At the wrist of a prosthetic hand, two 4 mm steel rods steady the palm and carry rollers that turn its pull lines. Design what holds the rods. Datum is the middle of the M6 wrist bolt: x along the bolt, y through the hand's thickness, z toward the fingers.

The rods run along x at y = ±8.4, z = -7. The palm's two lugs sit on them outboard, with inner faces at x = ±16.5, and are squeezed inward by the bolt. A tube on the bolt, 8 mm across and 29.9 mm long, can prop the part from inside. Each rod carries a roller 29.3 mm long.

Below is a yoke with its floor at z = -13.5 and M4 screws at x = ±8. The rods are 45 mm long, and the yoke's ears, with inner faces at x = ±24.05, keep them from sliding out. The palm's edge is at z = 8. Lines come in from both sides in y and pass under the rollers at z = -10. Keep clear of them.

Each rod is pushed with up to 650 N, half at either end. Sweat gets here. Ten a year.

A bent channel does this in one piece: a floor screwed to the yoke, and two cheeks that hold the rods. It is 1.5 mm stainless 304, which resists sweat and gives the plastic lugs a hard face to be squeezed against.

The cheeks' outer faces stand at x = ±16.45, 0.05 mm from the lugs, and their inner faces are 29.9 mm apart, so the tube props them against the bolt. Each rod end puts 325 N on 4 x 1.5 mm of cheek, or 54 MPa, far below the steel's yield of about 200 MPa. The 4.1 mm rod holes are drilled through both cheeks after bending, because holes cut in the flat would not line up well enough.

The cheeks are 25 mm wide at the rods, which leaves 2 mm of metal outside each hole. They narrow to 11 mm at the top, 0.5 mm short of the palm. The floor is only 18 mm wide and its top lies at z = -12, so the lines pass over it to the rollers.

CAD program (build123d, mm):

```python
"""Line guide. A steel channel on the yoke's floor. Its cheeks carry the two rods, and lie against the lugs as washers."""

from build123d import *

LINE_D = 0.8
LUG_IN = 16.5
LUG_OUT = 24
PALM_TRACK = 5.5
LUG_FIT = 0.05
YOKE_T = 2.5
YOKE_BOTTOM = -16
YOKE_HOLE = 6.4
YOKE_SCREW_X = 8
GUIDE_T, GUIDE_W, GUIDE_OUT, GUIDE_BOTTOM = 1.5, 18, LUG_IN - LUG_FIT, YOKE_BOTTOM + YOKE_T
GUIDE_CHEEK = [(12.5, -8.5), (12.5, -3), (5.5, 7.5)]  # (y, z) above its bend
ROD_HOLE = 4.1
ROD_Z = -7
ROLLER_D = 5  # brass tube on each rod turns the lines toward the palm
ROD_Y = PALM_TRACK + (ROLLER_D + LINE_D) / 2
EDGE_R = 2
M4_HOLE = 4.5


def bent(corners, thickness, radius):
    """The section of bent sheet whose outer face runs through these corners, turning left."""
    points = [Vector(corner) for corner in corners]
    lefts = [(b - a).normalized().rotate(Axis.Z, 90) for a, b in zip(points, points[1:])]
    inner = [point + (a + b) * (thickness / (1 + a.dot(b))) for point, a, b in zip(points, lefts[:1] + lefts, lefts + lefts[-1:])]
    with BuildSketch() as section:
        with BuildLine():
            FilletPolyline(*points, radius=radius + thickness)
            FilletPolyline(*inner, radius=radius)
            Line(points[0], inner[0])
            Line(points[-1], inner[-1])
        make_face()
    return section.sketch


def yoke_screws():
    return [Pos(side * YOKE_SCREW_X, 0, GUIDE_BOTTOM + GUIDE_T) for side in (-1, 1)]


top, half = GUIDE_CHEEK[-1][1], [(GUIDE_W / 2, GUIDE_BOTTOM), (GUIDE_W / 2, GUIDE_BOTTOM + 2 * GUIDE_T), *GUIDE_CHEEK]
with BuildPart() as guide:
    extrude(Plane.XZ * bent([(-GUIDE_OUT, top), (-GUIDE_OUT, GUIDE_BOTTOM), (GUIDE_OUT, GUIDE_BOTTOM), (GUIDE_OUT, top)], GUIDE_T, GUIDE_T), GUIDE_W, both=True)
    with BuildSketch(Plane.YZ) as side:
        Polygon(*half, *[(-y, z) for y, z in half[::-1]], align=None)
        fillet([corner for corner in side.vertices() if corner.Y > half[1][1] + 1], EDGE_R)
        Circle(YOKE_HOLE / 2, mode=Mode.SUBTRACT)
        with Locations((-ROD_Y, ROD_Z), (ROD_Y, ROD_Z)):
            Circle(ROD_HOLE / 2, mode=Mode.SUBTRACT)
    extrude(amount=LUG_OUT, both=True, mode=Mode.INTERSECT)
    with Locations(*yoke_screws()):
        Hole(M4_HOLE / 2, GUIDE_T)

result = guide.part
```
